Two curved sheet covers, 1.5 mm thick and 134.5 mm in inside radius, meet edge to edge in front of a robot's waist, from 24 to 236 mm above the floor. This part joins them from inside, where no hand or spanner reaches once they are closed. M4 screws 6 mm long come from outside, 4° to either side of the joint, at heights 52, 168 and 183 mm. Behind it a moving cable bundle swings out to 130 mm from the drum's axis; it may brush this part but must not touch a screw. One is needed per robot, 400 a year.

With no access behind, the strip itself must hold the threads. It is 5 mm thick: the M4 screws pass 1.5 mm of cover and get 4.5 mm of thread, and their ends stay 0.5 mm inside the strip. The strip's back lies at 129.5 mm, so the bundle can brush it at its widest swing, but it meets a smooth face.

S235 takes the six threads directly, without nuts. The blank is laser-cut, then pressed in a curved die to 134.5 mm outside radius, so that both covers lie flat on it and their edges line up. Bending rolls for 5 mm plate could not grip it, as it is only 38 mm long in the direction of the curve. The holes are tapped in a jig after pressing, each square to its own spot on the curve.

The strip spans 8° to either side, about 38 mm in all, which leaves 9 mm from each row of threads to the edge. It runs from 40 to 192 mm in height, past the outer screws by 12 and 9 mm. Tumbling takes off the edges that the cables might meet, and zinc protects it.

CAD program (build123d, mm):

```python
"""Seam strip."""

import math
from build123d import *

X, Y, Z = Vector(1, 0, 0), Vector(0, 1, 0), Vector(0, 0, 1)
SIDES = (-1, 1)


def plane(at, out, along=None):
    return Plane(at, along or (Y if abs(out.X) > 0.9 else X), out)


def polar(radius, angle, centre=(0, 0)):
    return centre[0] + radius * math.cos(math.radians(angle)), centre[1] + radius * math.sin(math.radians(angle))


DRUM_RADIUS = 134.5
SEAM_ANGLE, SEAM_HEIGHTS, STRIP_SHEET, STRIP_HALF_ANGLE, STRIP_SPAN = 4, (52, 168, 183), 5, 8, (40, 192)


def outline(points, radius=0):
    """A closed outline; a third number rounds that corner, radius all the others."""
    with BuildSketch() as sketch:
        corners = [p[:2] for p in points]
        turn = sum(a[0] * b[1] - a[1] * b[0] for a, b in zip(corners, corners[1:] + corners[:1]))
        Polygon(*(corners if turn > 0 else corners[::-1]), align=None)
        for p in points:
            if size := p[2] if len(p) > 2 else radius:
                fillet(sketch.vertices().sort_by_distance((*p[:2], 0))[0], size)
    return sketch.sketch


def sector(centre, inner, outer, start, end, radius=0):
    with BuildSketch() as sketch:
        with BuildLine():
            rim = ThreePointArc(*(polar(outer, a, centre) for a in (start, (start + end) / 2, end)))
            root = ThreePointArc(*(polar(inner, a, centre) for a in (end, (start + end) / 2, start)))
            Line(rim @ 1, root @ 0)
            Line(root @ 1, rim @ 0)
        make_face()
        if radius:
            fillet(sketch.vertices(), radius)
    return sketch.sketch


def prism(sketch, start, end, on=Plane.XY):
    with BuildPart() as part:
        extrude(on.offset(start) * sketch, end - start, dir=on.z_dir)
    return part.part


def turned(profile, on=Plane.XY):
    """A profile of radius and height, revolved about the plane's normal."""
    with BuildPart() as part:
        revolve(Plane.XZ * outline(profile), Axis.Z)
    return on * part.part


def rod(steps, on=Plane.XY, start=0, bore=0):
    """Diameters in a row, each up to its height."""
    heights = [start, *(z for _, z in steps)]
    return turned([(bore / 2, start), *((d / 2, z) for (d, _), span in zip(steps, zip(heights, heights[1:])) for z in span), (bore / 2, heights[-1])], on)


def cut(*solids):
    for solid in solids:
        add(solid, mode=Mode.SUBTRACT)


def seam_places(radius, side):
    out = Vector(polar(1, side * SEAM_ANGLE))
    return [plane(out * radius + Z * z, out, Z) for z in SEAM_HEIGHTS]


with BuildPart() as strip:
    add(prism(sector((0, 0), DRUM_RADIUS - STRIP_SHEET, DRUM_RADIUS, -STRIP_HALF_ANGLE, STRIP_HALF_ANGLE), *STRIP_SPAN))
    cut(*(rod([(4, 1)], at, -STRIP_SHEET - 1) for side in SIDES for at in seam_places(DRUM_RADIUS, side)))

result = strip.part
```
